The hub of a robot's link arm has a round opening, about 265 mm across, through which a fitter reaches the screws of the shoulder joint. It must be closed against dust and fingers, and opened again for service. Round the opening is a flat milled face out to about 307 mm, with six M5 threads evenly spaced on a 288 mm circle. Someone may lean on the middle with 200 N. Nothing passes through, and there is no oil or pressure behind it. Yearly need: 25.

A flat face with six threads asks for a flat disc. It is cut by laser from mild steel, 304 mm across, so it covers the milled face to within 2 mm of its edge. Six 5.5 mm holes give the M5 screws enough play to start by hand.

The thickness comes from the hand that leans on it. At 4 mm, 200 N in the middle bends a simply supported disc by about 0.17 mm, so it stays flat on its seat and needs no ribs or pressed dish. The outer edge is broken by 0.2 mm, since fitters hold it there, and powder coat protects it all over.

The part in build123d (millimetres):

```python
"""Shoulder cover."""

import math
from collections import namedtuple
from build123d import *

M16 = (16, 2, 14)
M5_CLEAR = 5.5
EDGE_BREAK = 0.2
SHEET = 4
LINK_L = 1300
Gear = namedtuple("Gear", "d bore spigot case_circle output_circle screws")
A1_GEAR, A2_GEAR, A3_GEAR = MAIN_GEARS = Gear(500, 90, 110, 450, 290, 12), Gear(440, 35.1, 80, 396, 228, 16), Gear(300, 35.1, 80, 268, 176, 16)
Hub = namedtuple("Hub", "x r face opening gear")
LINK_HUBS = Hub(0, 224, 344, 134, A2_GEAR), Hub(LINK_L, 170, 304, 108, A3_GEAR)
COVER_RIM = 18
COVER_SCREWS = 6
HARNESS_HOLE = 60


def cut_edges(part, least_hole=M16[0]):
    """The square edges round a plate and its windows; the mouths of screw holes are left out."""
    faces = {}
    for face in part.faces():
        for edge in face.edges():
            faces.setdefault(edge, []).append(face)
    square = [edge for edge, pair in faces.items() if len(pair) == 2 and pair[0].normal_at(edge @ 0.5).get_angle(pair[1].normal_at(edge @ 0.5)) > 80]
    return [edge for edge in square if not (edge.is_closed and edge.radius < least_hole / 2)]


def circle_of(radius, count):
    return [(radius * math.cos(a), radius * math.sin(a)) for a in (math.tau * (k + 0.5) / count for k in range(count))]


def cover_screws(hub):
    return circle_of(hub.opening + COVER_RIM / 2 + 1, COVER_SCREWS)


def cover_blank(hub):
    with BuildSketch() as blank:
        Circle(hub.opening + COVER_RIM)
        with Locations(*cover_screws(hub)):
            Circle(M5_CLEAR / 2, mode=Mode.SUBTRACT)
        if hub.x:  # only the cover of the arm's other hub, at the elbow, has a hole for the cables
            Circle(HARNESS_HOLE / 2, mode=Mode.SUBTRACT)
    return blank.sketch


with BuildPart() as cover:
    extrude(cover_blank(LINK_HUBS[0]), SHEET)
    chamfer(cut_edges(cover), EDGE_BREAK)

result = cover.part
```
